- This part spans a small robot's hull at mid height and carries a mast, the rear of a boom and a circuit board.
- Datum: hull centre line, y aft. The side walls' inner faces are 136 mm apart; 3.5 mm wood screws come through them at y = -60, -30, 14, 50 and 115.
- Mast foot: 30 mm round at y = 30, with a 16 mm spigot below and four 2.9 mm screws from underneath on a 23 mm circle at 45 degrees.
- A 4 mm rod hangs free at y = 3 and mustn't swing far.
- Boom: a 20 mm wide strip on the centre line forward of y = -15, with M3 screws from below at y = -42 and -62.
- Board: M3 standoffs at x = ±57, y = 73.5 and 128.5. Its plugs face down and must be reachable from below.
- Cables pass down on both sides of the boom.
- Worst load: 150 N down, 49.5 mm ahead of the mast's axis.
- Five a year.

The mast load decides. The 150 N acts 34.5 mm ahead of the foot's front edge, and the rear pair of screws sits 23 mm behind that edge. The pair pulls 150 × 34.5 / 23 = 225 N, about 110 N each. Under a 5.5 mm head that presses the plastic with 7 MPa, which HDPE stands for a short peak. I mill the shelf from 8 mm sheet, and the same thickness takes the side screws in 2.5 mm pilots in its edges.

The foot's spigot drops into a 16 mm hole, so the screws take no side load. The rod's end runs through a 6 mm hole that guards it without guiding it.

Two windows of 30 x 52 mm let cables down and leave 40 mm of solid shelf under the boom. Behind y = 58 only two arms remain, 17 mm wide. They carry the board's standoffs and leave its plugs open from below.

The model, in FreeCAD:

```python
"""Shelf. Carries the mast, the boom's rear end and, on its two arms, the control board."""

import math
import FreeCAD as App
import Part
from FreeCAD import Vector

M3_FREE = 3.4
WOOD_PILOT = 2.5
TAPPING_FREE = 3.2
LEAD_IN = 0.5
HULL_W = 152
SIDE_T = 8
SIDE_OUT = HULL_W / 2
SIDE_IN = SIDE_OUT - SIDE_T
POCKET_R = 7
RIB_FOOT_Y = -140
SHELF_T = 8
SHELF_FRONT, SHELF_REAR, SHELF_ARM_W, SHELF_ARM_END = -72, 58, 17, 135
SHELF_SCREW_Y, EDGE_PILOT_DEPTH = (-60, -30, 14, 50, 115), 14
SHELF_WINDOW, SHELF_WINDOW_AT = (30, 52), (35, -32)
MAST_Y, ROD_Y = 30, 3
FOOT_PCD = 23
FOOT_SPIGOT_D = 16
FOOT_SCREWS = [(FOOT_PCD / 2 * math.cos(math.radians(a)), FOOT_PCD / 2 * math.sin(math.radians(a))) for a in (45, 135, 225, 315)]
ROD_GUIDE = 6  # the shelf guards the rod's free end
CONTROL_Y = 101
CONTROL_HOLES = (114, 55)
CONTROL_SCREWS = [(i * CONTROL_HOLES[0] / 2, j * CONTROL_HOLES[1] / 2) for i in (-1, 1) for j in (-1, 1)]
BOOM_SCREW_Y = (-42, -62, RIB_FOOT_Y)


def facing(at, way):
    return App.Placement(Vector(*at), App.Rotation(Vector(0, 0, 1), Vector(*way)))


def pilot(d, depth):
    """The room of a blind hole under the origin, with the drill's point."""
    shank = Part.makeCylinder(d / 2, depth + 1, Vector(0, 0, -depth))
    point = Part.makeCone(0, d / 2, 0.3 * d, Vector(0, 0, -depth - 0.3 * d))
    return shank.fuse(point)


def rounded_box(width, length, x, y):
    """A box through the shelf with rounded upright edges, its low corner at x, y."""
    box = Part.makeBox(width, length, SHELF_T + 2, Vector(x, y, -1))
    return box.makeFillet(POCKET_R, [e for e in box.Edges if e.BoundBox.ZLength > 1])


SHELF_FOOT_HOLES = [(x, MAST_Y + y) for x, y in FOOT_SCREWS]
SHELF_BOARD_HOLES = [(x, CONTROL_Y + y) for x, y in CONTROL_SCREWS]
SHELF_BOOM_HOLES = [(0, y) for y in BOOM_SCREW_Y[:2]]

edge_pilot = pilot(WOOD_PILOT, EDGE_PILOT_DEPTH)
shelf = Part.makeBox(2 * SIDE_IN, SHELF_ARM_END - SHELF_FRONT, SHELF_T, Vector(-SIDE_IN, SHELF_FRONT, 0))

arm_gap = 2 * (SIDE_IN - SHELF_ARM_W)
cuts = [rounded_box(arm_gap, SHELF_ARM_END, -arm_gap / 2, SHELF_REAR)]
for side in (-1, 1):
    # cable ways
    cuts.append(rounded_box(*SHELF_WINDOW, side * SHELF_WINDOW_AT[0] - SHELF_WINDOW[0] / 2, SHELF_WINDOW_AT[1] - SHELF_WINDOW[1] / 2))
for d, places in ((TAPPING_FREE, SHELF_FOOT_HOLES), (3, SHELF_BOARD_HOLES), (M3_FREE, SHELF_BOOM_HOLES)):
    for x, y in places:
        cuts.append(Part.makeCylinder(d / 2, SHELF_T + 2, Vector(x, y, -1)))
for d, y in ((FOOT_SPIGOT_D, MAST_Y), (ROD_GUIDE, ROD_Y)):
    cuts.append(Part.makeCylinder(d / 2, SHELF_T + 2, Vector(0, y, -1)))
    cuts.append(Part.makeCone(d / 2, d / 2 + LEAD_IN, LEAD_IN, Vector(0, y, SHELF_T - LEAD_IN)))
for side in (-1, 1):
    for y in SHELF_SCREW_Y:
        place = facing((side * SIDE_IN, y, SHELF_T / 2), (side, 0, 0))
        cuts.append(edge_pilot.transformed(place.toMatrix()))

for tool in cuts:
    shelf = shelf.cut(tool)

result = shelf.removeSplitter()
Part.show(result)
```
